Please design the front half of the side cover on the far side of a laser cutter's bed. Datum: its top front corner for lengths, its bottom edge for heights, its outer face for depths.

It is 676 mm high and ends 2080 mm back. Its front edge follows the machine's creased nose: from the datum to 138 mm forward at height 213, then to 82 forward at the bottom. The front covers start 65 mm in. It stands on the bed's feet, with M6 screws from below 45 mm in, at 8, 598, 1188 and 1975 back. At the rear seam it meets the next cover and a post, with M5 screws 18 mm in, at heights 110, 340 and 570. A ledge is screwed on top with M4, 110 back and 25 in.

An emergency stop button (22.3 mm hole) goes 150 back, 566 up. Above 514 mm, moving parts pass 65 mm in. People lean on it. 100 a year.

This is a large visible panel that must stay flat when leaned on. I cut it from 1.9 mm DC01, fold it and powder coat it. All five edges are folded inward, so they stiffen the face and carry every fixing except the stop button, and no screw shows on the face.

The two front returns are 65 mm wide and end where the front covers begin. They follow the crease, with small reliefs where they meet. The foot flange is 60 mm wide to reach past the screw line at 45 mm. The seam flange is 30 mm. The top flange is 45 mm, which keeps it 20 mm away from the moving parts.

Sheet this thin won't hold a thread, so the M6 and M4 places get holes for clinch nuts. The seam screws go on into the post behind, and there the holes are 6.4 mm for M5, to let the panel be lined up.

CAD program (FreeCAD, mm):

```python
"""Far front skirt."""

import math
import FreeCAD as App
import Part
from FreeCAD import Vector

SKIN = 1.9
BEND_RADIUS = 3
RELIEFS = {0: (1.5, 0.5), 1: (0.5, 1.5)}  # at the ends of the two flanges that meet in a crease
CLINCH, WIDE = {4: 5.4, 5: 6.4, 6: 8.7}, {4: 5.4, 5: 6.4, 6: 7.5}
HALF, TOP, HEM = 1250, 890, 214
BED_LENGTH = 4160
BED_X = -BED_LENGTH / 2
FRONT = [(0, TOP - HEM), (138, 213), (82, 0)]  # top edge, crease and bottom edge, above the hem
SKIRT_RETURN = 65
SKIRT_TOP_FLANGE, SKIRT_FOOT_FLANGE, SEAM_FLANGE = 45, 60, 30
LONG_FOOT = 1350
FOOT_FRONT, FOOT_OUTSIDE, FOOT_EDGE = 77, 1225, 20
LONG_FOOT_X = FOOT_FRONT - LONG_FOOT / 2
LONG_FOOT_SCREWS = (-590, 0, 590)
SHORT_FOOT_SCREWS = (-105, 105)
SKIRT_SCREW = (110, 25)
SEAM_SCREWS, SEAM_IN = (110, 340, 570), 18
STOP_BUTTON_Z = 780
STOP_BUTTON_HOLE = 22.3
FRONT_BUTTON_X = -150
UP = Vector(0, 0, 1)
DOWN = Vector(0, 0, -1)
AHEAD = Vector(1, 0, 0)
NEAR = Vector(0, -1, 0)


def directions(points):
    """The unit vector along each edge of a polygon."""
    return [(b - a).normalize() for a, b in zip(points, points[1:] + points[:1])]


def shrunk(points, amount):
    """A convex polygon whose edges have each moved inward by the amount."""
    ways = directions(points)
    return [p + (ways[k] - ways[k - 1]) * (amount / ways[k - 1].cross(ways[k]).Length) for k, p in enumerate(points)]


def prism(points, way):
    return Part.Face(Part.makePolygon(points + points[:1])).extrude(way)


def holes(points, d, way, depth):
    return [Part.makeCylinder(d / 2, depth, Vector(*p), way) for p in points]


def flange(a, b, out, up, width):
    """A bend and its upright leg along the base edge from a to b; width is measured to the sharp corner."""
    outer = BEND_RADIUS + SKIN
    centre = a + up * outer
    middle = (out - up) * math.sqrt(0.5)
    foot_out, foot_in = centre + out * outer, centre + out * BEND_RADIUS
    tip_out, tip_in = a + out * outer + up * width, a + out * BEND_RADIUS + up * width
    root = a + up * SKIN
    section = Part.Wire([
        Part.Arc(a, centre + middle * outer, foot_out).toShape(),
        Part.LineSegment(foot_out, tip_out).toShape(),
        Part.LineSegment(tip_out, tip_in).toShape(),
        Part.LineSegment(tip_in, foot_in).toShape(),
        Part.Arc(foot_in, centre + middle * BEND_RADIUS, root).toShape(),
        Part.LineSegment(root, a).toShape(),
    ])
    return Part.Face(section).extrude(b - a)


def sheet(outline, widths):
    """A base face with a flange along each edge. The metal lies on the near side, and the flanges fold that way."""
    corners = shrunk([Vector(x, 0, z) for x, z in outline], BEND_RADIUS + SKIN)
    ways = directions(corners)
    flanges = []
    for k, width in enumerate(widths):
        short = RELIEFS.get(k, (0, 0))
        a = corners[k] + ways[k] * short[0]
        b = corners[(k + 1) % len(corners)] - ways[k] * short[1]
        flanges.append(flange(a, b, NEAR.cross(ways[k]), NEAR, width))
    return prism(corners, NEAR * SKIN).multiFuse(flanges).removeSplitter()


FOOT_SCREW_IN = HALF - FOOT_OUTSIDE + FOOT_EDGE
FRONT_SKIRT_SCREWS = [LONG_FOOT_X + x for x in LONG_FOOT_SCREWS] + [BED_X + SHORT_FOOT_SCREWS[1]]


def front_skirt():
    widths = (SKIRT_RETURN, SKIRT_RETURN, SKIRT_FOOT_FLANGE, SEAM_FLANGE, SKIRT_TOP_FLANGE)
    skirt = sheet([*FRONT, (BED_X, 0), (BED_X, TOP - HEM)], widths)
    cuts = holes([(x, -FOOT_SCREW_IN, 0) for x in FRONT_SKIRT_SCREWS], CLINCH[6], UP, SKIN)
    cuts += holes([(BED_X, -SEAM_IN, z) for z in SEAM_SCREWS], WIDE[5], AHEAD, SKIN)
    cuts += holes([(-SKIRT_SCREW[0], -SKIRT_SCREW[1], TOP - HEM)], CLINCH[4], DOWN, SKIN)
    return skirt.cut(cuts)


result = front_skirt().cut(holes([(FRONT_BUTTON_X, 0, STOP_BUTTON_Z - HEM)], STOP_BUTTON_HOLE, NEAR, SKIN))
Part.show(result)
```
